- Hangs one side of a forklift's tilting fork frame from a cross shaft.
- Datum: shaft axis; distances ahead of and below it, mm.
- Shaft: 30 across, in a bush of 36 outside.
- It carries two horizontal bars, rear faces 67.5 ahead: the upper 50 to 155 below, the lower 250 to 355 below.
- Plastic caps wrap the upper bar's top 24 and the lower bar's bottom 24.
- A sliding hook passes over the upper bar; its rear face is 46 ahead, down to 68 below.
- A cylinder 60 across runs sideways through this place, centred 70 ahead and 216 below.
- Sideways room: 35, bush flange included.
- Worst load at the shaft: 30 kN horizontal, 13 kN vertical.
- Tilts 2 degrees down, 5 up; indoors.
- 150 a year.

The sliding hook dictates the shape. The arm must grip the upper bar from behind, yet stay out of the hook's way above it. So its front edge steps back 30 mm into a neck, 8.5 mm behind the hook.

The neck is 75.5 mm deep and 30 thick. Its weakest section lies 74 mm below the shaft, in the 20 mm radius at the step: 30 kN makes 2.2 kN m there, or 73 MPa, and the 13 kN adds about 6.

Lower down, a notch 68 mm high passes the cylinder with 4 mm above and below and 5 behind. The arm's back is placed to leave 60 mm of steel straight behind it; from the notch's lower corner to the sloping back edge it is 52. The arm's edges end 10 mm clear of the plastic caps; the upper weld runs round the top edge, and its leg comes out of that gap.

The profile is flame-cut from 30 mm S355, which leaves 5 mm of the sideways room for the bush's flange and play. The 36 mm seat is bored in line after welding, since weld pull would tilt a finished bore.

The part in OpenSCAD (millimetres):

```openscad
// Tilt arm. The shaft's axis lies at y = -43, z = 520; ahead is -y, up is +z, and x runs through the thickness.

$fn = 96;

MAST_Y = 705;
PIVOT_Y = -43;
PIVOT_Z = 520;
PIVOT_R = 38;
BUSH_D = 36;
TILT_ARM_T = 30;
ARM_NECK_R = 20;
FORK_Y = 498;
FORK_T = 40;
FRAME_T = 20;
FRAME_Y = FORK_Y + FORK_T;
FRAME_BACK = FRAME_Y + FRAME_T;
CAP_WALL = 6;
CAP_H = 30;
BAR_T = 30;
BAR_Z = [165, 470];
SLIDE_PLAY = 0.5;
BAR_Y = FRAME_BACK + SLIDE_PLAY + CAP_WALL;
SHIFT_Y = FRAME_BACK + 34;
SHIFT_Z = 304;
SHIFT_D = 60;
eps = 0.01;

function unit(v) = v / norm(v);

// The arc of radius r that rounds corner p, between its neighbours a and b.
function corner_arc(a, p, b, r) =
    let (
        u = unit(a - p),
        v = unit(b - p),
        half_angle = acos(u * v) / 2,
        centre = p + unit(u + v) * r / sin(half_angle),
        first = p + u * r / tan(half_angle) - centre,
        start = atan2(first[1], first[0]),
        sweep = (180 - 2 * half_angle) * sign(cross(-u, v)),
        steps = ceil($fn * abs(sweep) / 360)
    )
    [for (i = [0 : steps]) centre + r * [cos(start + sweep * i / steps), sin(start + sweep * i / steps)]];

// A polygon; a third number at a corner is its radius.
module outline(corners) {
    n = len(corners);
    xy = [for (c = corners) [c[0], c[1]]];
    polygon([
        for (i = [0 : n - 1])
            each len(corners[i]) > 2
                ? corner_arc(xy[(i + n - 1) % n], xy[i], xy[(i + 1) % n], corners[i][2])
                : [xy[i]]
    ]);
}

ARM_FACE = BAR_Y + BAR_T - MAST_Y;

// The upper bar's weld runs round the arm's top edge, and is ground into the neck's radius.
module tilt_arm(between_bars) {
    low = BAR_Z[0] + CAP_H + 4;
    high = BAR_Z[1] - CAP_H - 4;
    neck = ARM_FACE + 30;
    belly = -18;
    back = PIVOT_Y + PIVOT_R;
    top = PIVOT_Z + PIVOT_R;

    rotate([90, 0, 90])
        difference() {
            linear_extrude(TILT_ARM_T)
                outline(concat([
                    [ARM_FACE, low],
                    [ARM_FACE + 45, low, 20],
                    [belly, 280, 40],
                    [belly, 350, 60],
                    [back, 410, 60],
                    [back, top, 30],
                    [neck, top, 30],
                    [neck, high, ARM_NECK_R],
                    [ARM_FACE, high]
                ], between_bars));
            translate([PIVOT_Y, PIVOT_Z, -eps])
                cylinder(d = BUSH_D, h = TILT_ARM_T + 2 * eps);
        }
}

slot_floor = SHIFT_Y - MAST_Y + SHIFT_D / 2 + 5;
half = SHIFT_D / 2 + 4;

tilt_arm([
    [ARM_FACE, SHIFT_Z + half],
    [slot_floor, SHIFT_Z + half, 15],
    [slot_floor, SHIFT_Z - half, 15],
    [ARM_FACE, SHIFT_Z - half]
]);
```
